In a robot's joint motor, a ring must pass the shaft's rearward thrust, 174 N at peak torque, from the front ball bearing to a retaining ring in the same 42 mm housing bore. The gap between them is nominally 1.20 mm but varies with housing, bearings and shaft, and the shaft must end up with 0.03 to 0.05 mm of end play, because an encoder disc on it has only 0.4 mm on each side. Only the bearing's outer ring may be touched, whose face lies between 34.7 and 42 mm diameter; the retaining ring's inside is 39.2 mm, and 1,200 spacers are needed a year.

The gap's scatter is larger than the 0.02 mm band allowed for end play, so no single thickness fits every motor. The ring is therefore ground in grades, and the assembler measures each stack and picks one. The nominal ring is 1.16 mm thick, which leaves 0.04 mm.

Spring steel is laser cut from sheet and ground on both faces, so the thrust passes through flat, parallel, solid faces.

The outside is 41.7 mm, loose by 0.3 mm in the bore so that it drops in and lies flat. The inside is 38.5 mm, which keeps it on the bearing's outer ring and clear of everything that turns. It overlaps the retaining ring by 1.25 mm all round, about 159 mm², or 146 mm² with the ring's gap. At 174 N that is 1.2 MPa.

The model, in CadQuery:

```python
"""Elbow bearing spacer."""

import cadquery as cq

ROOM, END_PLAY, WIDE, PLAY = 1.2, 0.04, 1.6, 0.3
BEARING = ("6806", 42, 7)


def make_bearing_spacer(bearing):
    """It bears on the front bearing's outer ring only."""
    outside = bearing[1] - PLAY
    return (
        cq.Workplane("XY")
        .circle(outside / 2)
        .circle(outside / 2 - WIDE)
        .extrude(ROOM - END_PLAY)
    )


result = make_bearing_spacer(BEARING)
```
